We need the rotating housing of an outrunner motor that turns anticlockwise, seen from above, at up to 9,900 rpm with its propeller and, at 7.6 V, 12,300 rpm without. It carries the magnets and drives the propeller with up to 0.045 N m and 3.5 N of lift.

Heights are from the motor's seat, on the axis.
- Magnet ring: 25.16 mm outside, from 4 to 12.6 mm.
- Windings: top at 12 mm; they run hot.
- Shaft: 3.03 mm diameter, ending at 17.6 mm, with a 4.3 mm collar whose top is at 13.3 mm.
- Pod mouth: 28.2 mm across, up to 6 mm high.
- Propeller: foot at 15.3 mm, hub 6.7 mm high, bore 5.05 mm. The socket in its foot is 7.7 mm round with flats 5.7 mm apart, 1.7 mm deep.
- Nut: on top of the hub, M5 × 0.8 right-hand, 5 mm of thread, 5.9 mm deep inside.

Make 100,000 a year.

Everything here must run true about one axis, so I turn the bell from 6061-T6 bar, with the stud in one piece with it.

The skirt is 26.8 mm outside and 25.2 mm inside. That leaves a 0.8 mm wall round the magnet ring and 0.7 mm to the pod's mouth. The 2 mm web starts at 13.3 mm, where the shaft's collar stops the press, and clears the windings by 1.3 mm. A plain 3 mm bore would be too tight for the shaft: 0.03 mm of interference calls for about 700 MPa in the stud's 1 mm wall, and 6061-T6 yields at 276 MPa. So I bore it to 3.02 mm: the 0.01 mm of interference left takes about 250 MPa at most, and at a friction of 0.1 still holds over 300 N against the 3.5 N of lift. Ten slots, 1.5 mm wide, open the web over the windings to let heat out.

A 7.5 mm boss with flats 5.6 mm apart drives the propeller, so the torque doesn't pass through the thread. The 5 mm stud ends at 27.4 mm, 0.5 mm short of the nut's crown. A 3.9 mm neck below the thread gives the threading tool its run-out. The shaft bore stops 1 mm below that neck, so the neck stays solid.

The part in CadQuery (millimetres):

```python
"""Bell A."""

import cadquery as cq

SHAFT_BORE = 3.02  # 0.01 less than the shaft, which is pressed in
RING_D = 25.2
BELL_D, BELL_LOW, BELL_TOP, BELL_EDGE, BELL_WEB = 26.8, 4, 15.3, 1.4, 2
BELL_SLOTS, BELL_SLOT_W, BELL_SLOT_R = 10, 1.5, (7, 10.4)
DRIVER_D, DRIVER_FLATS, DRIVER_HIGH = 7.5, 5.6, 1.5  # two flats drive the propeller
STUD_D = 5
STUD_TOP = 27.4
RELIEF_D = 3.9
RELIEF_Z = (20, 21.6)
SHAFT_TOP = 17.6
SHAFT_DRILL = 2.8


def turned(points):
    """A profile of (radius, z) revolved about z."""
    return cq.Workplane("XZ").polyline(points).close().revolve(360, (0, 0), (0, 1))


def make_bell():
    rim, under, stud, neck = BELL_D / 2, BELL_TOP - BELL_WEB, STUD_D / 2, RELIEF_D / 2
    step = BELL_TOP + DRIVER_HIGH
    bell = turned([
        (RING_D / 2, BELL_LOW), (rim, BELL_LOW), (rim, BELL_TOP - BELL_EDGE), (rim - BELL_EDGE, BELL_TOP),
        (DRIVER_D / 2, BELL_TOP), (DRIVER_D / 2, step),
        (stud, step), (stud, RELIEF_Z[0]), (neck, RELIEF_Z[0]), (neck, RELIEF_Z[1]), (stud, RELIEF_Z[1]),
        (stud, STUD_TOP - 0.5), (stud - 0.5, STUD_TOP), (0, STUD_TOP),
        (0, SHAFT_TOP + 1.4), (SHAFT_DRILL / 2, SHAFT_TOP + 0.9), (SHAFT_DRILL / 2, SHAFT_TOP + 0.3),
        (SHAFT_BORE / 2, SHAFT_TOP + 0.3),
        (SHAFT_BORE / 2, under + 0.2), (SHAFT_BORE / 2 + 0.2, under), (RING_D / 2, under),
    ])
    flat_y = (DRIVER_FLATS / 2 + DRIVER_D) / 2
    flats = (
        cq.Workplane("XY", origin=(0, 0, BELL_TOP))
        .pushPoints([(0, -flat_y), (0, flat_y)])
        .rect(2 * DRIVER_D, DRIVER_D - DRIVER_FLATS / 2)
        .extrude(DRIVER_HIGH)
    )
    slots = (
        cq.Workplane("XY", origin=(0, 0, under))
        .polarArray(sum(BELL_SLOT_R) / 2, 0, 360, BELL_SLOTS)
        .slot2D(BELL_SLOT_R[1] - BELL_SLOT_R[0] + BELL_SLOT_W, BELL_SLOT_W)
        .extrude(BELL_WEB)
    )
    return bell.cut(flats).cut(slots)


result = make_bell()
```
